Six of these brackets join a drone's folding arms to two level plates 64 mm apart; 300 a year, outdoors. From a datum on the arm's axis beside the hinge pin, midway between the plates, x runs outward and the arm rises 2°: each plate has four M4 screws at x = -41 and -55, y = ±16, the lower one also two 3 mm dowels at x = -48, y = ±20.5, and an 8 mm pin at y = 17, whose 11 mm head bears on the arm's lug (32 mm high, 7.5 mm radius), lets the arm swing 105° toward +y, braked by 15 mm disc springs that its nut presses on the bracket's underside, 22 mm below the axis. Open, the arm's flat meets the bracket at y = -5, and a collar bored to a cone, 45 mm at x = 13 and narrowing 1:9, clamps both as far as x = 31; two 5 mm leads and one of 2.4 mm pass along the axis, and the rotor lifts with 172 N at x = 636.

The screws are centred 684 mm from the rotor, so the plates take 172 x 684/64 = 1,840 N each, or 460 N a screw. I mill the fork from 50 mm wide 6061 bar and give each M4 over 8 mm of thread. Its two pads are cut at 2°, so the plates stay level while the arm rises.

From x = 13 to 31 a tongue carries the fork's share of the cone, below y = -5. The collar wedges it to the arm, and the flat beside it is the open stop. The lug's slot is 32.4 mm high, between cheeks about 6 mm thick. Its end wall at x = -9.9 meets the lug at 105° and stops the fold.

The upper cheek is bored 11 mm and the lower 8 mm, so the pin's head passes through and presses on the lug itself. A 24 mm bore passes the leads. Pockets from the rear take out weight and leave 3.6 mm behind the slot.

The model, in build123d:

```python
"""Hinge fork, from the brief's datum, but with x along the arm, 2 degrees up from the plates."""

import math
from build123d import *

DOWN = (Align.CENTER, Align.CENTER, Align.MAX)
CUT = Mode.SUBTRACT
SIDES = (1, -1)


def sin(angle):
    return math.sin(math.radians(angle))


def cos(angle):
    return math.cos(math.radians(angle))


def tan(angle):
    return math.tan(math.radians(angle))


DIHEDRAL = 2
PIN_R = 192
BAY_H = 64
DOWEL_D = 3
DOWEL_L = 8
DOWEL_OUT = 2
PIN_Y = 17
PIN_D = 8
PIN_HEAD = 11
PIN_BEVEL = 0.4
FOLD = 105                                  # a few degrees more, and the tube meets the next fork
FORK_W, FORK_H, FORK_FACE, FORK_STEP, FORK_ROOT, CHEEK_R = 50, 52, 13, -34, -62, 8
FORK_POCKETS, FORK_POCKET_R = [(45, 40, 0, -13.5), (45, 47, 1.7, -37.5), (22, 60, 1.7, -37.5)], 8      # width, height, middle and floor
FORK_SCREWS = [(r, s * 16) for r in (137, 151) for s in SIDES]  # outward from a point PIN_R inward of the datum, and across
FORK_DOWELS = [(144, s * 20.5) for s in SIDES]
PLATE_TAP, DOWEL_DRILL = 12, 7.5
RECESS_Z, RECESS, RECESS_AT, RECESS_R, PIN_SEAT = 22, (38, 27), (-10, -7.5), 5, (-9, 9)
LUG_R = 7.5
LUG_H = 32
LUG_PLAY = 0.4
WEB_X = (FORK_W / 2 - PIN_Y) / tan(FOLD) - LUG_R / sin(FOLD)    # the lug meets the web when the arm is folded
PARTING_Y = -5
SLOT_R = 5
WAY_D = 24
TONGUE_X = 31
CONE_D = 45
CONE_TAPER = 1 / 9


def cone_d(x):
    return CONE_D - (x - FORK_FACE) * CONE_TAPER


def pad_z(x, side):
    """Height of a fork's upper or lower pad: the pads lie level while the arm rises."""
    return (side * BAY_H / 2 - x * sin(DIHEDRAL)) / cos(DIHEDRAL)


LEVEL = Rot(0, DIHEDRAL, 0) * Pos(-PIN_R, 0, 0)                 # that point, with x level like the plates
FLIP = Rot(180, 0, 0)
TO_X = Rot(0, 90, 0)


def outline(points, plane=Plane.XY):
    with BuildSketch(plane) as sketch:
        with BuildLine():
            Polyline(*points, close=True)
        make_face()
    return sketch.sketch


def spin(profile, axis=Axis.Z, mode=Mode.ADD):
    """Revolves a profile of (diameter, place along the axis)."""
    if axis == Axis.Z:
        revolve(outline([(d / 2, z) for d, z in profile], Plane.XZ), axis, mode=mode)
    else:
        revolve(outline([(x, d / 2) for d, x in profile]), axis, mode=mode)


def drill(places, d, depth):
    """Holes that go down each place's z axis."""
    with Locations(*places):
        Cylinder(d / 2, depth, align=DOWN, mode=CUT)


FORK_TAPS = [LEVEL * Pos(r, y, s * BAY_H / 2) * (Rot(0, 0, 0) if s > 0 else FLIP) for s in SIDES for r, y in FORK_SCREWS]
FORK_PINS = [LEVEL * Pos(r, y, -BAY_H / 2) * FLIP for r, y in FORK_DOWELS]

side = [(FORK_FACE, -FORK_H / 2), (FORK_FACE, FORK_H / 2), (FORK_STEP, FORK_H / 2), (FORK_STEP, pad_z(FORK_STEP, 1)), (FORK_ROOT, pad_z(FORK_ROOT, 1)),
        (FORK_ROOT, pad_z(FORK_ROOT, -1)), (FORK_STEP, pad_z(FORK_STEP, -1)), (FORK_STEP, -FORK_H / 2)]
with BuildPart() as part:
    extrude(outline(side, Plane.XZ), amount=FORK_W / 2, both=True)
    fillet(part.edges().filter_by(Axis.Z).group_by(Axis.X)[-1].sort_by(Axis.Y)[-1], CHEEK_R)
    spin([(0, FORK_FACE), (CONE_D, FORK_FACE), (cone_d(TONGUE_X), TONGUE_X), (0, TONGUE_X)], Axis.X)
    with Locations((FORK_FACE, PARTING_Y, 0)):
        Box(TONGUE_X, FORK_W, FORK_H, align=(Align.MIN, Align.MIN, Align.CENTER), mode=CUT)
    with BuildSketch(Plane.YZ.offset(WEB_X)):               # the slot for the lug
        with Locations((PARTING_Y, LUG_PLAY / 2)):
            RectangleRounded(FORK_W, LUG_H + LUG_PLAY, SLOT_R, align=(Align.MIN, Align.CENTER))
    extrude(amount=FORK_FACE - WEB_X, mode=CUT)
    for width, height, middle, floor in FORK_POCKETS:
        with BuildSketch(Plane.YZ.offset(FORK_ROOT)):
            with Locations((0, middle)):
                RectangleRounded(width, height, FORK_POCKET_R)
        extrude(amount=floor - FORK_ROOT, mode=CUT)
    drill([Pos(TONGUE_X, 0, 0) * TO_X], WAY_D, TONGUE_X - FORK_ROOT)
    for s in SIDES:
        with BuildSketch(Plane.XY.offset(s * RECESS_Z)):
            with Locations(RECESS_AT):
                RectangleRounded(*RECESS, RECESS_R)
            with Locations(PIN_SEAT):
                RectangleRounded(FORK_W, FORK_W, RECESS_R, align=Align.MIN)
        extrude(amount=s * (FORK_H / 2 - RECESS_Z), mode=CUT)
    drill([(0, PIN_Y, 0)], PIN_D, RECESS_Z)
    with Locations((0, PIN_Y, RECESS_Z)):
        CounterSinkHole(PIN_HEAD / 2, PIN_HEAD / 2 + PIN_BEVEL, RECESS_Z, 90)
    drill(FORK_TAPS, 4, PLATE_TAP)
    drill(FORK_PINS, DOWEL_D, DOWEL_L - DOWEL_OUT)
    drill(FORK_PINS, DOWEL_D - 0.2, DOWEL_DRILL)

result = part.part
```
